A robot's forearm rolls about its own axis. I need the link between the roll drive and the cast forearm, because the drive's screws can't be reached through the long forearm. Datum: end face of the elbow housing (Ø98), z toward the forearm.

Drive: a still body of Ø90 reaches z 13, with M3 screw heads to z 16. The turning output has a flange of Ø75, a face at z 27, a Ø43 boss, twelve M3 screws on Ø62 and a Ø3 pin at 270°, midway between two of them. A seal on the elbow runs against your end at z 2.

Forearm: its Ø120 foot lies at z 33, with a Ø96 recess 4 mm deep, eight M4 threads on Ø109 and a hole for a Ø4 pin at 0°, midway between two of them. It must come off without disturbing the drive.

Peak loads are 80 N m of twist and 165 N m of bending. 150 a year.

Everything that matters is round and concentric, so the collar is turned from 6061-T6 and then drilled.

From z 2 to z 23 it continues the elbow's Ø98. Inside, a Ø92 socket clears the still drive body by 1 mm and ends at z 17.5, 1.5 mm past the screw heads. It then narrows to Ø77 round the output flange, which thickens the wall from 3 to 10.5 mm. A 6 mm floor takes the twelve M3 screws, driven from the open forearm side.

The last 10 mm widen to Ø120 for the forearm's foot. Eight M4 screws enter from the elbow side, in wells 4.5 mm deep, so the forearm comes off while the drive stays closed. At 165 N m the most loaded one carries about 4 × 165 / (8 × 0.109) = 760 N.

A Ø95.96 spigot, 3 mm high, centres the forearm, and a pin pressed in at 0° clocks it.

The part in CadQuery (millimetres):

```python
"""Roll collar. Its z counts from the drive's shoulder, 12 mm inside the elbow's end face, so the brief's z is 12 less."""

import cadquery as cq

SEAM = 2  # gap between two links, closed by a V-ring
SMALL_R = 49
ELBOW_L = 127
COLLAR_D = 120
COLLAR_Z = 150
COLLAR_PCD, COLLAR_SCREWS, COLLAR_SCREW, SPIGOT_D, SPIGOT_H = 109, 8, 4, 96, 3
COLLAR_DOWEL, COLLAR_DOWEL_L = 4, 10  # clocks the forearm
CLEAR = {3: 3.4, 4: 4.5}
WELL = {4: 8}
SLIP = 0.04
PRESS = 0.02
EDGE = 0.5
CENTRE = 0.02

# One size of joint. z runs toward the output, from the shoulder that the drive stands on in its housing.
d = 90  # output bearing, and the pilot of the housing
spline_d = 70
output_pcd = 62
screw, screws = 3, 12
flange, hat, race, spline, plate = 4, 3, 18, 8, 5
floor = 6  # of the link that is screwed to the output
sink = 12  # shoulder to the housing's mouth
bearing_d = 37

heads_z = flange + hat + race
spline_z = heads_z + 1
output_z = spline_z + spline + plate
floor_z = output_z + floor
plate_d = spline_d + 5
boss_d = bearing_d + 6
dowel = min(screw, 4)

COLLAR_ZERO = ELBOW_L - sink
COLLAR_WELL = 4.5


def roll_collar_section():
    """Half section, from corners (radius, z)."""
    mouth, step = sink + SEAM, COLLAR_Z - COLLAR_ZERO
    spigot, inside = (SPIGOT_D - SLIP) / 2, (SPIGOT_D - 10) / 2
    # Room for gear and output flange in the link that they carry, from its mouth to the pilot
    wide, narrow, room_z = (d + 2) / 2, (plate_d + 2) / 2, heads_z + screw + 1.5
    boss, rim, top = boss_d / 2, COLLAR_D / 2, floor_z + SPIGOT_H
    return [
        (SMALL_R, mouth + EDGE), (SMALL_R - EDGE, mouth),
        (wide + EDGE, mouth), (wide, mouth + EDGE),
        (wide, room_z), (narrow, room_z), (narrow, output_z),
        (boss + EDGE, output_z), (boss, output_z + EDGE),
        (boss, floor_z), (inside, floor_z), (inside, top),
        (spigot - EDGE, top), (spigot, top - EDGE), (spigot, floor_z),
        (rim - EDGE, floor_z), (rim, floor_z - EDGE),
        (rim, step + 1), (rim - 1, step), (SMALL_R, step),
    ]


def dowel_hole():
    """Blind reamed hole, with the drill's point below it."""
    ream = COLLAR_DOWEL - PRESS
    drill, depth = ream - 0.2, COLLAR_DOWEL_L / 2
    drilled = depth + 1
    return (
        cq.Workplane("XZ", origin=(COLLAR_PCD / 2, 0, floor_z))
        .polyline([
            (0, 0), (ream / 2, 0), (ream / 2, -depth), (drill / 2, -depth),
            (drill / 2, -drilled), (0, -drilled - 0.3 * drill),
        ])
        .close()
        .revolve(360, (0, 0, 0), (0, 1, 0))
    )


def make_roll_collar():
    output_face = cq.Workplane("XY", origin=(0, 0, output_z))
    collar_back = cq.Workplane(cq.Plane(origin=(0, 0, COLLAR_Z - COLLAR_ZERO), xDir=(1, 0, 0), normal=(0, 0, -1)))

    collar = cq.Workplane("XZ").polyline(roll_collar_section()).close().revolve(360, (0, 0, 0), (0, 1, 0))

    # screws and dowel of the drive's output
    collar = (
        collar.copyWorkplane(output_face)
        .polarArray(output_pcd / 2, 180 / screws, 360, screws)
        .circle(CLEAR[screw] / 2)
        .cutBlind(floor + 2)
    )
    collar = (
        collar.copyWorkplane(output_face)
        .pushPoints([(0, -output_pcd / 2)])
        .circle((dowel + CENTRE) / 2)
        .cutBlind(floor + 2)
    )

    # screws and dowel of the forearm
    collar = (
        collar.copyWorkplane(collar_back)
        .polarArray(COLLAR_PCD / 2, 180 / COLLAR_SCREWS, 360, COLLAR_SCREWS)
        .cboreHole(CLEAR[COLLAR_SCREW], WELL[COLLAR_SCREW], COLLAR_WELL)
    )
    return collar.cut(dowel_hole())


result = make_roll_collar()
```
